Design the inner cover of a greased gearbox that drives one wheel of a small robot. One a year.

- Datum: wheel axle on the joint face; u rearward, v up, w into the case, in mm.
- The case's edge runs through (-14, -8.5), (72, -8.5), (72, 29), (30, 29), (20, 26), (-4, 24) and (-14, 19), upper corners rounded by 4, with a bulge of radius 13.5 about the axle.
- Three 2.2 mm screws enter the case at (-8, 17), (33, -4) and (67, 24).
- Steel gear pins, 2 × 16, stand at (36.1, 11.7), (24.7, 8.0) and (12.4, 4.0). Their outer ends stop at w 15.3 in the case.
- The gears on them begin at w 5.7, 5.0 and 1.3.
- The axle's flanged bush is 6.08 over its knurl and 2.7 long, with its flange inside.
- Peak torque at the axle is 0.23 N m. Sand must stay out.

This plate closes the case and also holds one end of the axle and of each gear pin, so the hole positions matter more than the plate's strength. It is printed in PA12 powder, and its seats are reamed in a jig.

The plate is 2.5 mm thick and follows the case's edge, bulge included. Behind the drill point of a blind pin hole that leaves only 0.6 mm, so a cap 1 mm high backs each one outside. The holes end at w -1.3. With the case's floors at 15.3, each 16 mm pin has 0.6 mm of play and cannot escape.

Inside, three bosses of 4.4 mm diameter rise 5.4, 4.7 and 1.0 mm. Each stops 0.3 mm short of its gear, so the gears keep their places along the pins without loose spacers.

The bush presses into a 6 mm through hole from inside. Three 2.5 mm holes clear the screws.

The model, in CadQuery:

```python
"""Left gear cover."""

from math import cos, radians, sin
import cadquery as cq

CLEAR_22 = 2.5
TRAY_WALL, TRAY_BOTTOM = 2.5, -11
FLOOR = TRAY_BOTTOM + TRAY_WALL
MODULE = 0.5
MOTOR_TEETH, PINION_TEETH, GEAR_TEETH, OUTPUT_TEETH = 10, 12, (30, 36, 40), 40
TRAIN_ANGLE = 18
GEAR_T = 3
OUTPUT_T = 4
PINION_L = 4.4
GEAR_GAP = 0.7
END_FLOAT = 0.3
PIN_L = 16
PIN_W = -1
PINION_BORE = 2.05
PIN_FLOORS = (PIN_W - END_FLOAT, PIN_W + PIN_L + END_FLOAT)  # blind holes trap each pin between cover and case
OUTPUT_W = 1
MIDDLE_W = OUTPUT_W + OUTPUT_T + GEAR_GAP
GEAR_W = (MIDDLE_W, MIDDLE_W + GEAR_T + GEAR_GAP, MIDDLE_W)
PINION_WAY = (1, -1, -1)  # the side of its gear on which each pinion stands
MESHES = list(zip((MOTOR_TEETH, PINION_TEETH, PINION_TEETH, PINION_TEETH), (*GEAR_TEETH, OUTPUT_TEETH)))
CENTRES = [sum(MODULE * (a + b) / 2 for a, b in MESHES[k:]) for k in range(4)]
PIN_AT = [(c * cos(radians(TRAIN_ANGLE)), c * sin(radians(TRAIN_ANGLE))) for c in CENTRES[1:]]
CASE_OUTLINE = ((-14, FLOOR), (72, FLOOR), (72, 29), (30, 29), (20, 26), (-4, 24), (-14, 19))
CASE_DEPTH = 14.3
COVER_T = 2.5
BULGE_R = 13.5
COVER_SCREWS = ((-8, 17), (33, -4), (67, 24))
THRUST_BOSS_D = 4.4
PIN_CAP_H = 1
BUSH_SEAT = 6


def rods(points, d, start, end):
    """Cylinders along z."""
    return cq.Workplane("XY", origin=(0, 0, start)).pushPoints(points).circle(d / 2).extrude(end - start)


def drilled(d, depth):
    """A drilled hole from z = 0 down, with its point."""
    return (
        cq.Workplane("XZ")
        .polyline([(0, 2), (d / 2, 2), (d / 2, -depth), (0, -depth - 0.3 * d)])
        .close()
        .revolve(360, (0, 0, 0), (0, 1, 0))
    )


def stage_ends(k):
    """The w of the two ends of a compound gear."""
    return GEAR_W[k] - PINION_L * (PINION_WAY[k] < 0), GEAR_W[k] + GEAR_T + PINION_L * (PINION_WAY[k] > 0)


cover = (
    cq.Workplane("XY")
    .polyline(CASE_OUTLINE)
    .close()
    .extrude(-COVER_T)
    .edges("|Z")
    .filter(lambda e: e.Center().y > 0)
    .fillet(4)
    .union(rods([(0, 0)], 2 * BULGE_R, -COVER_T, 0))
)
for k, at in enumerate(PIN_AT):
    cover = cover.union(rods([at], THRUST_BOSS_D, 0, stage_ends(k)[0] - END_FLOAT))
cover = cover.cut(rods([(0, 0)], BUSH_SEAT, -COVER_T, 0))
cover = cover.union(rods(PIN_AT, THRUST_BOSS_D + 1, -COVER_T - PIN_CAP_H, -COVER_T))
for x, y in PIN_AT:
    cover = cover.cut(drilled(PINION_BORE, CASE_DEPTH - PIN_FLOORS[0]).translate((x, y, CASE_DEPTH)))
cover = cover.cut(rods(COVER_SCREWS, CLEAR_22, -COVER_T, 0))

result = cover
```
